A scanning head hangs under a robot's tool face, which is ISO 9409-1-50-4-M6: four M6 on a 50 mm circle, a 31.5 mm recess and a 6 mm dowel that stands out 5.8 mm. With the face's centre as origin and z toward the arm, the dowel lies at 200°. Two stacked cards, 56 x 76 mm, take four M3 at 46 x 20 mm centred at x −12; the upper card has plugs 19 mm high on top. A depth camera, 82 x 25 mm, is centred at x 60, y −27 with its top at z −38 and two M3 threads 45 mm apart along x. The cards and camera weigh under 0.2 kg, and all screws must be reachable. The robot's flange is 77 mm across. Leads need somewhere to be tied, and the robot needs a point for teaching the tool's frame. 4,000 a year.

Cards and camera both hang from z −38, below the tool face, and one PC-ABS moulding can join all three without extra brackets. The deck is 3.5 mm thick with a skirt round it, all drafted 1° or so.

Plastic creeps under M6 screws, so each hole is reamed for a steel sleeve 9 mm across and 11 mm long, in a 17 mm boss. A milled spigot of 31.46 mm centres the bracket, and a slot 6.02 mm wide fixes its angle without fighting the spigot.

Four pillars reach down to z −38. M6 washers and heads end at about −18.6, so the plugs on the card just clear them. Two cheeks, 3 to 4.5 mm thick, carry the shelf for the camera's outer screw. The inner screw sits under the deck, so a well leads the key down to it.

Windows of 7 mm in the cheeks take cable ties; each needs a small slide in the mould. A 24 mm cone on the deck carries the teaching point. It ends in a flat 3.5 mm across, on which a touch could be 1.75 mm off centre, so a conical dimple in its middle, 2 mm wide and 1 mm deep, takes the tip of a fixed pointer. A tip slimmer than the dimple's 90° reaches its bottom, which is the point taught: x 47.5, y −29, z 23.

The model, in CadQuery:

```python
"""Sensor bracket. Its spigot and dowel slot fit ISO 9409-1-50-4-M6."""

import math
import cadquery as cq

TOOL_TURN = 200
LEAD_IN = 0.5
SLIP = 0.04  # off a pilot's diameter
CLOSE = 0.02  # the slot's play on the dowel
PRESS = 0.03  # between ground or reamed faces
CLEARANCE = {2: 2.4, 3: 3.4, 4: 4.5, 6: 6.6, 8: 8.5}
TOOL_RECESS = 31.5
TOOL_RECESS_H = 6.2
TOOL_PCD = 50
TOOL_DOWEL = 6
HEAD_W, HEAD_BACK, HEAD_FRONT, HEAD_T, HEAD_WALL, HEAD_DRAFT = 80, -40, 59, 10, 3.5, 1
CHEEK = ((19, 9), (58, 9), (59, -7), (68.5, -13), (69, -20), (84.5, -27), (85, -38), (18, -38))
LIMITER_D, LIMITER_L, LIMITER_BOSS, HEAD_SPIGOT_H, HEAD_SLOT = 9, 11, 17, 3, 0.6
TIE_WINDOW = (31, -22, 7)  # x, z and side
POINTER_AT, POINTER_ROOT, POINTER_TIP, POINTER_H = (47.5, -29), 8, 3.5, 24
DIMPLE_D, DIMPLE_H = 2, 1  # in the pointer's tip
SHELF_FROM, SHELF_TO, SHELF_Z, SHELF_T = 61, 100, -38, 3.5
PILLAR_X, PILLAR_PITCH, PILLAR_D = -12, (46, 20), 8
CAMERA_AT = (60, -27)
CAMERA_PITCH, WELL_D, WELL_WALL = 45, 7, 2


def tan(degrees):
    return math.tan(math.radians(degrees))


def cones(places, bottom, top, height):
    """Cones that stand on each point of a workplane, by their radii."""
    return places.eachpoint(lambda loc: cq.Solid.makeCone(bottom, top, height).moved(loc), True)


def pillar_places():
    return cq.Workplane(origin=(PILLAR_X, 0, SHELF_Z)).rarray(*PILLAR_PITCH, 2, 2)


def limiter_places(z):
    return cq.Workplane(origin=(0, 0, z)).polarArray(TOOL_PCD / 2, TOOL_TURN + 45, 360, 4)


def camera_well(low, d):
    """Leads the key through the deck to the camera's inner screw."""
    place = cq.Workplane(origin=(CAMERA_AT[0] - CAMERA_PITCH / 2, CAMERA_AT[1], low))
    return cones(place, d / 2, d / 2 - low * tan(HEAD_DRAFT), -low)


def head_block(back, front, top, corner, inset=0):
    """A drafted block that stands on the bracket's parting."""
    plan = (
        cq.Sketch()
        .rect(front - back - 2 * inset, HEAD_W - 2 * inset)
        .vertices()
        .fillet(corner - inset)
    )
    return (
        cq.Workplane(origin=((back + front) / 2, 0, SHELF_Z))
        .placeSketch(plan)
        .extrude(top - SHELF_Z, taper=HEAD_DRAFT)
    )


def bracket_outside():
    deck = head_block(HEAD_BACK, HEAD_FRONT, 0, 5)
    shelf = head_block(SHELF_FROM, SHELF_TO, SHELF_Z + SHELF_T, 3)
    top = CHEEK[0][1]
    flank = HEAD_W / 2 - tan(HEAD_DRAFT) * (top - SHELF_Z)
    wall = (
        cq.Workplane("YZ")
        .polyline([(HEAD_W / 2 - 4.5, SHELF_Z), (HEAD_W / 2, SHELF_Z), (flank, top), (flank - 3, top)])
        .close()
        .extrude(SHELF_TO)
    )
    cheek = cq.Workplane("XZ").polyline(CHEEK).close().extrude(-HEAD_W / 2).intersect(wall)

    # for teaching the tool's frame
    pointer = cones(cq.Workplane(origin=(*POINTER_AT, 0)), POINTER_ROOT / 2, POINTER_TIP / 2, POINTER_H)
    # takes the tip of a fixed pointer
    dimple = cones(cq.Workplane(origin=(*POINTER_AT, POINTER_H - DIMPLE_H)), 0, DIMPLE_D / 2, DIMPLE_H)

    spigot = (TOOL_RECESS - SLIP) / 2
    ring = (
        cq.Workplane("XZ")
        .polyline([
            (TOOL_RECESS / 2 - 2.2, 0),
            (spigot, 0),
            (spigot, HEAD_SPIGOT_H - LEAD_IN),
            (spigot - LEAD_IN, HEAD_SPIGOT_H),
            (TOOL_RECESS / 2 - 2, HEAD_SPIGOT_H),
        ])
        .close()
        .revolve(360, (0, 0, 0), (0, 1, 0))
    )
    return (
        deck.union(cheek)
        .union(cheek.mirror("XZ"))
        .union(shelf)
        .union(pointer)
        .cut(dimple)
        .union(ring)
    )


# The shell, open behind the cheeks and in front
bracket = bracket_outside().cut(head_block(HEAD_BACK, HEAD_FRONT, -HEAD_WALL, 5, HEAD_WALL))
bracket = bracket.cut(
    cq.Workplane(origin=(CHEEK[0][0] - HEAD_W / 2, 0, SHELF_Z))
    .rect(HEAD_W, 2 * HEAD_W)
    .extrude(-SHELF_Z - HEAD_T, taper=HEAD_DRAFT)
)
bracket = bracket.cut(
    cq.Workplane(origin=(HEAD_FRONT - 3, 0, SHELF_Z))
    .rect(8, HEAD_W - 12)
    .extrude(-SHELF_Z - HEAD_T, taper=HEAD_DRAFT)
)
bracket = bracket.cut(
    cq.Workplane(origin=(TIE_WINDOW[0], 0, TIE_WINDOW[1])).box(TIE_WINDOW[2], HEAD_W, TIE_WINDOW[2])
)

# Pillars, bosses and the camera's well
pillar_h = -SHELF_Z - HEAD_WALL
dowel_place = cq.Workplane(origin=(0, 0, -HEAD_T)).polarArray(TOOL_PCD / 2, TOOL_TURN, 360, 1)
bracket = (
    bracket.union(cones(pillar_places(), PILLAR_D / 2, PILLAR_D / 2 + 0.4, pillar_h))
    .cut(cones(pillar_places(), 1.8, 1.4, pillar_h))
    .union(cones(limiter_places(-LIMITER_L), LIMITER_BOSS / 2, LIMITER_BOSS / 2 + 0.2, LIMITER_L - HEAD_WALL))
    .union(cones(dowel_place, 4.8, 5, HEAD_T - HEAD_WALL))
    .cut(cones(cq.Workplane(origin=(*POINTER_AT, -HEAD_WALL)), 2, 1, POINTER_H / 3))
    .union(camera_well(SHELF_Z, WELL_D + 2 * WELL_WALL))
    .cut(camera_well(SHELF_Z + SHELF_T, WELL_D))
)

# Holes
bracket = bracket.cut(pillar_places().circle(4 / 2).extrude(6.5))
bracket = bracket.cut(
    cq.Workplane(origin=(*CAMERA_AT, SHELF_Z))
    .pushPoints([(-CAMERA_PITCH / 2, 0), (CAMERA_PITCH / 2, 0)])
    .circle(CLEARANCE[3] / 2)
    .extrude(SHELF_T)
)
bracket = bracket.cut(limiter_places(0).circle((LIMITER_D - PRESS) / 2).extrude(-LIMITER_L))
dowel_angle = math.radians(TOOL_TURN)
bracket = bracket.cut(
    cq.Workplane()
    .center(TOOL_PCD / 2 * math.cos(dowel_angle), TOOL_PCD / 2 * math.sin(dowel_angle))
    .slot2D(HEAD_SLOT + TOOL_DOWEL + CLOSE, TOOL_DOWEL + CLOSE, TOOL_TURN)
    .extrude(-TOOL_RECESS_H)
)

result = bracket
```
